Design the non-slip sole for a folding tripod leg.

The tripod holds a camera stabilizer on tables and floors. Positions are from the leg's pivot.
- The leg's underside is flat from 9 to 122 mm and at least 17 mm wide. It has open cells whose outer edges lie 7.1 mm from the centreline.
- In use the underside slopes about 10° down towards its outer end, where it carries up to 50 N.
- It must not slip on a smooth surface leaning 7°.
- Folded, three soles face each other round one axis, 120° apart. The underside is then 6.7 mm from that axis at its inner end, and the soles must not touch.
- Dry use, 0 to 40 °C, no marks on furniture.
- 90,000 a year.

A 7° lean needs a friction coefficient of only tan 7° = 0.12, which rubber gives easily. I use pressed NBR, bonded on. Ordinary black NBR can leave scuffs and stain lacquered furniture, so it must be ordered in a non-marking, non-staining compound.

The strip is 112 × 16 × 1.6 mm. Its half width of 8 mm passes the cells by 0.9 mm, so it closes them and has a bonding edge on both sides. Folded, its face lies 5.1 mm from the common axis, where a 120° share allows 8.8 mm of half width. That leaves about 0.8 mm between neighbouring soles; a thicker or wider strip would soon touch.

On a flat table only the outer end bears, so the strip runs to 121 mm, close to the leg's tip. Three cross grooves, 4 mm wide and 0.6 mm deep, leave 1 mm of rubber. The corners are rounded to 2 mm.

CAD program (FreeCAD, mm):

```python
"""Foot. x runs outward from the leg's pivot; z = 0 is the bonded face on the leg's underside, not the pivot's height."""

import FreeCAD as App
import Part
from FreeCAD import Vector

LEG_L = 123
FOOT_T = 1.6
FOOT_L = 112
FOOT_W = 16

foot = Part.makeBox(FOOT_L, FOOT_W, FOOT_T, Vector(LEG_L - 2 - FOOT_L, -FOOT_W / 2, -FOOT_T))
upright = [e for e in foot.Edges if abs(e.tangentAt(e.FirstParameter).z) > 0.9]
foot = foot.makeFillet(2, upright)

grooves = [
    Part.makeBox(4, FOOT_W, FOOT_T - 1, Vector(36 + 25 * i - 2, -FOOT_W / 2, -FOOT_T))
    for i in range(3)
]

result = foot.cut(grooves)
Part.show(result)
```
